Behind a servo motor's frame, this housing holds rear bearing, brake and encoder. Distances run rearward from the frame joint; angles are seen from the front unless stated.
- Frame: bore 119, 121 long, 1.5 mm O-ring; M6 x 160 tie bolts on 1.6 mm lock washers at (32.5, 56.5) and each quarter turn
- Steel bearing sleeve, 52.09 outside, from 24.2 to 43.7
- Brake 96 across, face at 24: three M4 screws on a 65 circle at 90°, 210°, 330°; 5 mm dowel at 30°; plug at 17, 51 above the axis, reached from above
- Encoder at 48: pilot 30, three M3 on a 59 circle at 60°, 180°, 300° from the rear; a clocking peg, 2 long, in the rear end of the brake dowel's hole
- Cover at 48: four M4 at (−26.5, 42.5) and each quarter turn
- Lid 41 square, four M3 at 31.5, centred at 22
- 297 N on the bearing, 12.7 N m from the brake, 100 °C
- Outside: within 130 square, corners open for a hex key; coolant; 20,000 a year

Bearing, brake and frame must run on one axis, so the sleeve's seat, the brake's face and the frame spigot are all turned from inside in one chucking. The body is die cast in A380; one slide in the die forms the hatch over the brake's plug.

The sleeve is shrunk into a 52 mm bore. Its 0.09 mm of interference loses 0.05 by 100 °C and stays tight. The hub round it is 60 mm across, 4 mm of wall. The brake's dowel takes 12.7/0.0325 = 391 N.

The brake's room has a radius of 55.5 mm at the joint. Fins reach a radius of 64.5, inside the 130 square. Lugs 29.5 mm long carry the tie bolts' heads, which leaves about 8 mm of thread beyond the frame.

Screws for lid, cover and encoder go into blind threads, so none opens a way for coolant. The lid's gasket seat is 1.55 deep, and steps in round the screws to keep them outside the seal.

The part in FreeCAD (millimetres):

```python
"""Rear housing. The origin is on the axis in the frame joint, with y up and z forward: a distance to the rear is a negative z.
FRAME_END and the places named _AT count from the motor's mounting face, 133 ahead of the joint."""

import math
import FreeCAD as App
import Part
from FreeCAD import Vector

HALF = 65  # half the flange's width
ARM = 39  # half the width of a side, between the corner recesses
RECESS = 51  # where a recess wall meets its 45 degree floor
STOCK = 0.5  # on cast faces that are machined
DRAFT, DRAFT_IN, DRAFT_FIN = 1, 2, 0.7
LEAD_IN, CAST_EDGE = 0.5, 0.8
SLIP = 0.04  # play of spigots and pilots, off the male part
DOWEL_GRIP = 0.02
GASKET_GAP = 1.55
SEAT_HALF, SEAT_R, SCREW_LAND = 19.5, 3.2, 2.2  # the gasket's seat under the lid
PITCH = {3: 0.5, 4: 0.7, 5: 0.8, 6: 1, 8: 1.25}
TAP_DRILL = {3: 2.5, 4: 3.3, 5: 4.2, 6: 5, 8: 6.8}
CLEAR = {3: 3.4, 4: 4.5, 5: 5.5, 6: 6.6, 8: 9}
POINT = math.tan(math.radians(31))  # height of a drill's point over its radius
FLANGE_T = 12
FRAME_L = 121
HOUSING_L = 48
FRAME_END = -FLANGE_T - FRAME_L
LID_AT = -155
REAR_BEARING_AT = -174
BRAKE_AT = -157
FLANGE_DIAGONAL = 165
SPIGOT_L = 5
GROOVE_W = 2
GROOVE_DEEP = 1.15
GROOVE_FROM = 1.3
SCREW_SINK = 8  # counterbore of an M4 cap screw
REAR_BORE = 119
BOLT = (32.5, 56.5)  # a tie bolt in the top side; the others follow at 90 degrees
RIBS = (23.5, 17, 11, 5.5, 0, -5.5, -11, -17, -23.5, -30.5)
REAR_FLANGE_T, BARREL_R, BARREL_L, BARREL_EDGE = 5, 58.5, 43, 3
FIN_R, FIN_T, FIN_ROOT, FINS = 64.5, 2.4, 1.4, RIBS[1:] + (-37.3,)
LUG_FROM, LUG_L, LUG_R = 26, 29.5, 1.5
PAD_W, LID_SEAT, LID_SEAT_W = 43, 63, 42
LID_R = 4
LID_PITCH = 31.5
HATCH_W, HATCH_BOSS_R = 33, 4
LUG_CORE, LUG_CORE_D, PAD_POCKET, PAD_POCKET_DEEP = (23.5, 59.3), 5.8, (34, 43, 58.5), 5
ROOM_R, REAR_WALL, REAR_HUB_D, ENCODER_PILOT = 55.5, 4.5, 60, 30
BRAKE_PCD, BRAKE_ANGLES, BRAKE_SINK = 65, (90, 210, 330), 5.5
BRAKE_DOWEL = (5, 12)
BRAKE_DOWEL_ANGLE = 30
SLEEVE_D = 52
WAVE_HIGH = 2.2
SHIM = (46.9, 37, 0.5)  # DIN 988
COVER_HALF = 49
COVER_NECK_R = 45.5
COVER_LOBE = (-32, 22)
COVER_SCREW = (-26.5, 42.5)  # in the top lobe; the others follow at 90 degrees
CUP_R = 41
BASE_PCD, BASE_ANGLES, BASE_THREAD = 59, (60, 180, 300), 6.5

ORIGIN, Z = Vector(0, 0, 0), Vector(0, 0, 1)


def polar(r, angle):
    return r * math.cos(math.radians(angle)), r * math.sin(math.radians(angle))


def turned(point, angle):
    """A point (x, y), or (x, y, anything), turned about the origin."""
    c, s = polar(1, angle)
    return (point[0] * c - point[1] * s, point[0] * s + point[1] * c, *point[2:])


def around(points, count=4):
    return [turned(p, 360 * k / count) for k in range(count) for p in points]


def on_circle(pcd, angles):
    return [polar(pcd / 2, a) for a in angles]


def seen_from_rear(points):
    return [(-x, y) for x, y in points]


def square(pitch, x=0):
    return [(x + i * pitch / 2, j * pitch / 2) for i in (-1, 1) for j in (-1, 1)]


def lean(depth, angle=DRAFT_IN):
    return abs(depth) * math.tan(math.radians(angle))


def rounded(points):
    """A closed path through (x, y) or (x, y, corner radius).
    A path is a list of (x, y, sweep): sweep is the angle of the arc to the next point, or 0 for a line."""
    path = []
    for before, point, after in zip(points[-1:] + points[:-1], points, points[1:] + points[:1]):
        x, y = point[:2]
        if len(point) == 2:
            path.append((x, y, 0))
            continue
        way_in = math.atan2(y - before[1], x - before[0])
        way_out = math.atan2(after[1] - y, after[0] - x)
        turn = math.remainder(way_out - way_in, math.tau)
        back = point[2] * abs(math.tan(turn / 2))
        path.append((x - back * math.cos(way_in), y - back * math.sin(way_in), math.degrees(turn)))
        path.append((x + back * math.cos(way_out), y + back * math.sin(way_out), 0))
    return path


def inset(path, by):
    """A counterclockwise path, moved inwards."""
    moved = []
    for (x0, y0, sweep0), (x, y, sweep), (x1, y1, _) in zip(path[-1:] + path[:-1], path, path[1:] + path[:1]):
        way_in = math.atan2(y - y0, x - x0) + math.radians(sweep0 / 2)
        way_out = math.atan2(y1 - y, x1 - x) - math.radians(sweep / 2)
        k = by / (1 + math.cos(way_out - way_in))
        moved.append((x - k * (math.sin(way_in) + math.sin(way_out)), y + k * (math.cos(way_in) + math.cos(way_out)), sweep))
    return moved


def flat(path, z=0):
    """The face inside a path, at height z."""
    edges = []
    for (x, y, sweep), (x1, y1, _) in zip(path, path[1:] + path[:1]):
        a, b = Vector(x, y, z), Vector(x1, y1, z)
        if sweep:
            middle = (a + b) * 0.5 + Vector(b.y - a.y, a.x - b.x, 0) * (math.tan(math.radians(sweep / 4)) / 2)
            edges.append(Part.Arc(a, middle, b).toShape())
        else:
            edges.append(Part.makeLine(a, b))
    return Part.Face(Part.Wire(edges))


def revolved(points, seam=90):
    """A round piece with the half section through (diameter, z) or (diameter, z, corner radius).
    seam is the angle where its faces close."""
    section = flat(rounded([(p[0] / 2, *p[1:]) for p in points]))
    section.rotate(ORIGIN, Vector(1, 0, 0), 90)
    section.rotate(ORIGIN, Z, seam)
    return section.revolve(ORIGIN, Z, 360)


def drafted(path, foot, amount, angle, edge=0):
    """Extrudes a counterclockwise path from z = foot with draft: it narrows as it goes. edge rounds its far end."""
    tip = foot + amount
    end = inset(path, lean(amount, angle))
    near = [Vector(x, y, foot) for x, y, _ in path]
    far = [Vector(x, y, tip) for x, y, _ in end]
    faces = [flat(path, foot), flat(end, tip)]
    for i in range(len(path)):
        a, b, sweep = near[i - 1], near[i], path[i - 1][2]
        if sweep:
            centre = (a + b) * 0.5 + Vector(a.y - b.y, b.x - a.x, 0) * (0.5 / math.tan(math.radians(sweep / 2)))
            faces.append(Part.makeLine(a, far[i - 1]).revolve(centre, Vector(0, 0, sweep), abs(sweep)))
        else:
            faces.append(Part.Face(Part.makePolygon([a, b, far[i], far[i - 1], a])))
    body = Part.makeSolid(Part.makeShell(faces))
    if edge:
        body = body.makeFillet(edge, [e for e in body.Edges if abs(e.CenterOfMass.z - tip) < 1e-4])
    return body


def drill_depth(d, thread):
    """Depth of a blind thread's core hole, without the drill's point."""
    return thread + 2 * PITCH[d]


def blind_threads(places, d, thread):
    """Tapped blind holes, from z = 0 down."""
    core, deep = TAP_DRILL[d], drill_depth(d, thread)
    hole = revolved([(0, 0), (d, 0), (d, -thread), (core, -thread), (core, -deep), (0, -deep - POINT * core / 2)])
    return [hole.translated(Vector(x, y, 0)) for x, y in places]


def holes(places, d, depth):
    """Plain holes, from z = 0 down."""
    return [Part.makeCylinder(d / 2, depth, Vector(x, y, 0), Vector(0, 0, -1)) for x, y in places]


def gasket_seat(pitch):
    """The seat's corner steps in round its screw: the screws lie outside the seal, and pull metal onto metal."""
    arm = pitch / 2 - SCREW_LAND
    return rounded(around([(SEAT_HALF, arm, SEAT_R), (arm, arm, min(SCREW_LAND, SEAT_R + 1)), (arm, SEAT_HALF, SEAT_R)]))


BOLTS = around([BOLT])
COVER_HOLES = around([COVER_SCREW])
BRAKE_HOLES = on_circle(BRAKE_PCD, BRAKE_ANGLES)
BRAKE_DOWEL_HOLE = on_circle(BRAKE_PCD, [BRAKE_DOWEL_ANGLE])
BASE_HOLES = on_circle(BASE_PCD, BASE_ANGLES)  # as seen from the rear
LID_MID = LID_AT - FRAME_END
HUB_FACE = BRAKE_AT - FRAME_END
REAR_SEAT_FLOOR = REAR_BEARING_AT - WAVE_HIGH - SHIM[2] - FRAME_END
COVER_THREAD, LID_THREAD = 7.5, 6
HOUSING_SEAT = [(SLEEVE_D + 2 * LEAD_IN, HUB_FACE), (SLEEVE_D, HUB_FACE - LEAD_IN), (SLEEVE_D, REAR_SEAT_FLOOR), (ENCODER_PILOT, REAR_SEAT_FLOOR), (ENCODER_PILOT, -HOUSING_L - 1)]

# frames of the lid's seat (x forward, z up) and of the rear face (z to the rear)
ON_LID = App.Placement(Vector(0, LID_SEAT, LID_MID), App.Rotation(Vector(1, 1, 1), -120)).toMatrix()
ON_REAR = App.Placement(Vector(0, 0, -HOUSING_L), App.Rotation(Vector(0, 1, 0), 180)).toMatrix()


def hatch_outline():
    """The opening under the lid, between its four screw bosses."""
    corner, boss = 1.5, LID_PITCH / 2
    across = HATCH_W / 2 - corner
    along = boss - math.sqrt((HATCH_BOSS_R + corner) ** 2 - (boss - across) ** 2)
    angle = math.degrees(math.atan2(boss - along, boss - across))
    dx, dy = polar(corner, angle)
    return around([(across + corner, along, angle), (across + dx, along + dy, 90 - 2 * angle), (along + dy, across + dx, angle), (along, across + corner, 0)])


def lid_seat():
    """The step that the lid lies in; it runs out at the joint face and on the side without a lug."""
    half, front = LID_SEAT_W / 2, STOCK - LID_MID
    return rounded([(-half, -PAD_W / 2 - STOCK, LID_R), (front, -PAD_W / 2 - STOCK), (front, half), (-half, half, LID_R)])


def fin_section(x):
    """The path over a fin in the top side, from the barrel to the barrel, with its root fillets."""
    barrel, top, corner = BARREL_R - 0.6, math.sqrt(FIN_R**2 - x**2), FIN_T * 0.42
    right, left, reach = x + FIN_T / 2, x - FIN_T / 2, barrel + FIN_ROOT
    start = math.degrees(math.acos((right + FIN_ROOT) / reach))
    end = math.degrees(math.acos((left - FIN_ROOT) / reach))
    return [(*polar(barrel, start), -start), (right, polar(reach, start)[1], 0), (right, top - corner, 90), (right - corner, top, 0),
            (left + corner, top, 90), (left, top - corner, 0), (left, polar(reach, end)[1], end - 180), (*polar(barrel, end), 0)]


def fins_outline():
    """The barrel's circle with all its fins."""
    path = [turned(p, turn) for turn in (0, 90, 180, 270) for x in FINS if turn or x < -PAD_W / 2 - 4 for p in fin_section(x)]
    for i in range(7, len(path), 8):  # the barrel's arc from a fin to the next
        (x, y, _), (x1, y1, _) = path[i], path[(i + 1) % len(path)]
        path[i] = (x, y, math.degrees(math.atan2(y1, x1) - math.atan2(y, x)) % 360)
    return path


def housing_room():
    """The brake's room, as the die's core forms it."""
    top, ledge, floor, hub = SPIGOT_L + STOCK, REAR_WALL - 1 - BARREL_L, REAR_WALL - HOUSING_L, HUB_FACE + STOCK
    seat = SLEEVE_D - 2 * STOCK
    # the seam lies in the bosses at 30 and 32 degrees
    room = revolved([(0, top), (2 * ROOM_R + 2 * lean(top, 1.2), top), (2 * ROOM_R - 2 * lean(ledge, 1.2), ledge, 2), (2 * CUP_R + 1, ledge, 1.5), (2 * CUP_R, floor, 1.5),
                     (REAR_HUB_D + 2 * lean(hub - floor, 1.5), floor, 1.5), (REAR_HUB_D, hub), (seat, hub), (seat - 2 * lean(hub - REAR_SEAT_FLOOR, 1.5), REAR_SEAT_FLOOR + STOCK),
                     (ENCODER_PILOT - 2 * STOCK, REAR_SEAT_FLOOR + STOCK), (ENCODER_PILOT - 2 * STOCK - 0.4, -HOUSING_L - STOCK), (0, -HOUSING_L - STOCK)], seam=31)
    for places, d, end in ((BRAKE_HOLES + BRAKE_DOWEL_HOLE, 12.5, hub), (seen_from_rear(BASE_HOLES), 7.5, -HOUSING_L + 11)):
        height = end - floor + 1
        for x, y in places:
            boss = Part.makeCone(d / 2, d / 2 - lean(height), height, Vector(-math.hypot(x, y), 0, floor - 1))
            boss.rotate(ORIGIN, Z, math.degrees(math.atan2(-y, -x)))  # its seam faces the hub
            room = room.cut(boss)
    # for the cover's screws, tied to the wall
    reach, r = math.hypot(*COVER_SCREW), 8.6 / 2
    slot = [(reach, r, 180), (reach, -r, 0), (reach + 8, -r, 180), (reach + 8, r, 0)]
    for x, y in COVER_HOLES:
        angle = math.degrees(math.atan2(y, x))
        room = room.cut(drafted([turned(p, angle) for p in slot], ledge - 1, 12 - HOUSING_L - ledge + 1, DRAFT_IN))
    return room


def housing_casting():
    start, rear = 1 - REAR_FLANGE_T, -HOUSING_L - STOCK
    # finned barrel, rounded off at the rear
    casting = drafted(fins_outline(), start, -BARREL_L - start, DRAFT_FIN)
    casting = casting.common(revolved([(0, start), (2 * FIN_R + 3, start), (2 * FIN_R + 3, 10 - BARREL_L), (2 * FIN_R - 2, 3 - BARREL_L, 8), (2 * BARREL_R - 6, 0.8 - BARREL_L), (0, 0.8 - BARREL_L)]))
    bodies = [revolved([(0, start), (2 * BARREL_R, start), (2 * BARREL_R - 2 * lean(BARREL_L + start, DRAFT), -BARREL_L, BARREL_EDGE), (0, -BARREL_L)])]
    # flange, bolt lugs, lid pad and the seat of the cover
    # the flange stops short of the corners that the lugs form
    flange = around([(ARM, HALF - 4), (ARM - 4, HALF), (-ARM, HALF, LUG_R), (-ARM, RECESS), (-RECESS, ARM)])
    bodies.append(drafted(rounded(flange), STOCK, -REAR_FLANGE_T - STOCK, DRAFT, edge=CAST_EDGE))
    for turn in (0, 90, 180, 270):
        inner = PAD_W / 2 - 3 if turn == 0 else LUG_FROM
        lug = [(ARM, ARM), (ARM, HALF, LUG_R), (inner, HALF, LUG_R), (inner, ARM)]
        bodies.append(drafted(rounded([turned(p, turn) for p in lug]), STOCK, -LUG_L - STOCK, DRAFT, edge=CAST_EDGE))
    bodies.append(drafted(rounded([(PAD_W / 2, ARM), (PAD_W / 2, HALF), (-PAD_W / 2, HALF), (-PAD_W / 2, ARM)]), STOCK, rear - STOCK, DRAFT))
    # the cover's seat: a ring with four screw lobes
    seat_from = 1 - BARREL_L
    seat_l = seat_from - rear
    bodies.append(Part.makeCone(COVER_NECK_R, COVER_NECK_R - lean(seat_l, DRAFT), seat_l, Vector(0, 0, seat_from), Vector(0, 0, -1)))
    lobe = [(COVER_LOBE[1], 0), (COVER_LOBE[1], COVER_HALF, 1.5), (COVER_LOBE[0], COVER_HALF, 1.5), (COVER_LOBE[0], 0)]
    for turn in (0, 90, 180, 270):
        bodies.append(drafted(rounded([turned(p, turn) for p in lobe]), seat_from, -seat_l, DRAFT))
    bodies.append(revolved([(0, STOCK), (REAR_BORE + 2 * STOCK + 0.4, STOCK), (REAR_BORE + 2 * STOCK, SPIGOT_L + STOCK), (0, SPIGOT_L + STOCK)]))
    for body in bodies:
        casting = casting.fuse(body)
    casting = casting.cut(housing_room())
    # what the die's slide forms
    hatch = drafted(hatch_outline(), STOCK, ROOM_R - 5 - LID_SEAT - STOCK, DRAFT_IN)
    casting = casting.cut(hatch.transformed(ON_LID))
    # thick places are cored out
    wide, low, high = PAD_POCKET
    pocket = rounded([(wide / 2, low, 2), (wide / 2, high, 2), (-wide / 2, high, 2), (-wide / 2, low, 2)])
    casting = casting.cut(drafted(pocket, rear, PAD_POCKET_DEEP + STOCK, 4))
    deep = LUG_L - REAR_WALL + STOCK
    return casting.cut(Part.makeCone(LUG_CORE_D / 2, LUG_CORE_D / 2 - lean(deep, 1.5), deep, Vector(*LUG_CORE, STOCK), Vector(0, 0, -1)))


far, front = FLANGE_DIAGONAL, SPIGOT_L + 2
housing = housing_casting()
spigot = [(REAR_BORE - SLIP - LEAD_IN, SPIGOT_L), (REAR_BORE - SLIP, SPIGOT_L - 0.8), (REAR_BORE - SLIP, 0)]
housing = housing.cut(revolved([(0, -HOUSING_L - 1), *HOUSING_SEAT[::-1], (2 * CUP_R, HUB_FACE), (2 * CUP_R, SPIGOT_L), *spigot, (far, 0), (far, front), (0, front)]))

# O-ring groove
groove = Part.makeCylinder(REAR_BORE / 2 + 0.1, GROOVE_W, Vector(0, 0, GROOVE_FROM))
groove = groove.cut(Part.makeCylinder(REAR_BORE / 2 - GROOVE_DEEP, GROOVE_W, Vector(0, 0, GROOVE_FROM)))
housing = housing.cut(groove)

housing = housing.cut(Part.makeBox(far, far, 2, Vector(-far / 2, -far / 2, -HOUSING_L - 2)))

lid_cuts = [flat(lid_seat()).extrude(Vector(0, 0, 3)), flat(gasket_seat(LID_PITCH)).extrude(Vector(0, 0, -GASKET_GAP))]
lid_cuts += blind_threads(square(LID_PITCH), 3, LID_THREAD)
for tool in lid_cuts:
    housing = housing.cut(tool.transformed(ON_LID))

for tool in holes(BOLTS, CLEAR[6], LUG_L + 0.5):
    housing = housing.cut(tool)

rear_cuts = blind_threads(seen_from_rear(COVER_HOLES), 4, COVER_THREAD)
rear_cuts += blind_threads(BASE_HOLES, 3, BASE_THREAD)
rear_cuts += holes(seen_from_rear(BRAKE_HOLES), CLEAR[4], HOUSING_L + HUB_FACE + 1)
rear_cuts += holes(seen_from_rear(BRAKE_HOLES), SCREW_SINK, BRAKE_SINK)
rear_cuts += holes(seen_from_rear(BRAKE_DOWEL_HOLE), BRAKE_DOWEL[0] - DOWEL_GRIP, HOUSING_L + HUB_FACE + 1)
for tool in rear_cuts:
    housing = housing.cut(tool.transformed(ON_REAR))

result = housing.removeSplitter()
Part.show(result)
```
